Two ball bearings, 10 × 26 × 8, carry the pinion shaft in a robot's wrist. They sit in one 26 mm bore with 19 mm between their facing sides, and something has to keep that distance. The 10 mm shaft turns through the middle.

A bevel gear pushes the shaft along its axis with about 100 N. That thrust goes into the first bearing and must reach the second bearing's outer ring, which rests on a shim. The outer rings' side faces run from 20.9 to 26 mm diameter; nothing may touch the seals or the inner rings. The piece is pushed in by hand with the bearings and stands in gear grease. Build quantity is 400 yearly.

A plain sleeve does this: 19 mm long, turned from 6061 tube. The outside is 25.96 mm, a sliding fit in the 26 mm bore, so it goes in by hand and stays centred. The 21 mm bore gives it nearly the full side face of the outer rings to press on, and keeps it off the seals and the inner rings. It clears the shaft by 5.5 mm.

Stress decides nothing: 100 N on the 152 mm² end face is about 0.7 MPa, so steel would only add weight at the wrist. What matters is that both ends are square to the axis, or the bearings would tilt. The outer edges are chamfered by 0.4 mm to enter the bore.

The model, in FreeCAD:

```python
"""Bearing spacer."""

import FreeCAD as App
import Part
from FreeCAD import Vector

PLAY = 0.04  # taken off the outside, so that it slides into the 26 mm bore
PINION_BEARINGS = (16, 43)
# (diameter, z) with z rising
OUTSIDE = [(25.2, 24), (26 - PLAY, 24.4), (26 - PLAY, PINION_BEARINGS[1] - 0.4), (25.2, PINION_BEARINGS[1])]
INSIDE = [(21, 24), (21, PINION_BEARINGS[1])]


def spin(points):
    """Revolves an outline of (diameter, z) about the z axis."""
    corners = [Vector(d / 2, 0, z) for d, z in points]
    outline = Part.Face(Part.makePolygon(corners + corners[:1]))
    return outline.revolve(Vector(0, 0, 0), Vector(0, 0, 1), 360)


result = spin([*OUTSIDE, *INSIDE[::-1]])
Part.show(result)
```
